- Job: collects the force of three planets and turns an actuator's output shaft with 14 Nm at 15 rpm.
- z runs forward from the face toward the planets.
- Planet pins: three hardened rollers, 5 mm, evenly spaced on a 12 mm radius. They start 10 mm behind the face and reach z 5.8, held only here. Each takes 390 N at 5.1 mm behind the face.
- Shaft: a hexagonal stub, 15.02 mm across flats and 17 mm over its trimmed corners, from z 0 to 6. Its angle to the pins is free.
- Around it: a snap ring of 34 mm inside diameter, from z 5 to 6.5. A bearing follows at z 6.5.
- Runs in grease; 2,000 a year.

The pins stand out on one side only, so the carrier must grip them against tilting. I use nearly all the depth there is, 6 mm. Of the rollers' 5.8 mm in the hole, the countersink takes 0.2 mm and the chamfer on their own end 0.3 mm. With the 5.3 mm left engaged, force and tilt together press the hole's edge with about 148 MPa, which 42CrMo4 carries easily and aluminium would carry with far less in hand.

The disc is turned to 32.5 mm and clears the snap ring by 0.75 mm all round. In front, 0.5 mm stays free to the bearing.

The pin holes are reamed to 4.98 mm for a press fit, with a small countersink on the planets' side to start the rollers straight.

In the middle a 15 mm hexagon is broached. It takes the 14 Nm by its shape, and the stub's 0.02 mm of oversize keeps it free of play when the load reverses. The broach starts from a round bore of the same 15 mm.

CAD program (CadQuery, mm):

```python
"""Output carrier."""

import math
import cadquery as cq

HEX_AF = 15
PRESS = 0.02
BREAK = 0.3
MODULE = 0.5
TOOTH_BREAK = 0.2

sun = 24
planet = 24
count = 3
pin = 5  # raceway 5 h5
carrier_d = 32.5
carrier_t = 6
orbit = MODULE * (sun + planet) / 2  # radius of the stage's planet circle

# An outside diameter with both edges broken
carrier = cq.Workplane("XY").circle(carrier_d / 2).extrude(carrier_t).edges("%CIRCLE").chamfer(BREAK)

# Output hex, with flats facing +X and -X
hexagon = (
    cq.Workplane("XY")
    .polygon(6, HEX_AF / math.cos(math.radians(30)))
    .extrude(carrier_t)
    .rotate((0, 0, 0), (0, 0, 1), 30)
)

# Both mouths chamfered: two 45 degree cones that meet at mid-thickness
mouth_r = HEX_AF / 2 + BREAK
mouths = (
    cq.Workplane("XZ")
    .polyline([
        (0, 0),
        (mouth_r, 0),
        (mouth_r - carrier_t / 2, carrier_t / 2),
        (mouth_r, carrier_t),
        (0, carrier_t),
    ])
    .close()
    .revolve(360, (0, 0, 0), (0, 1, 0))
)
carrier = carrier.cut(hexagon).cut(mouths)

# Pin holes, countersunk from below
result = (
    carrier.faces("<Z")
    .workplane(origin=(0, 0, 0))
    .polarArray(orbit, 0, 360, count)
    .cskHole(pin - PRESS, pin + 2 * TOOTH_BREAK, 90)
)
```
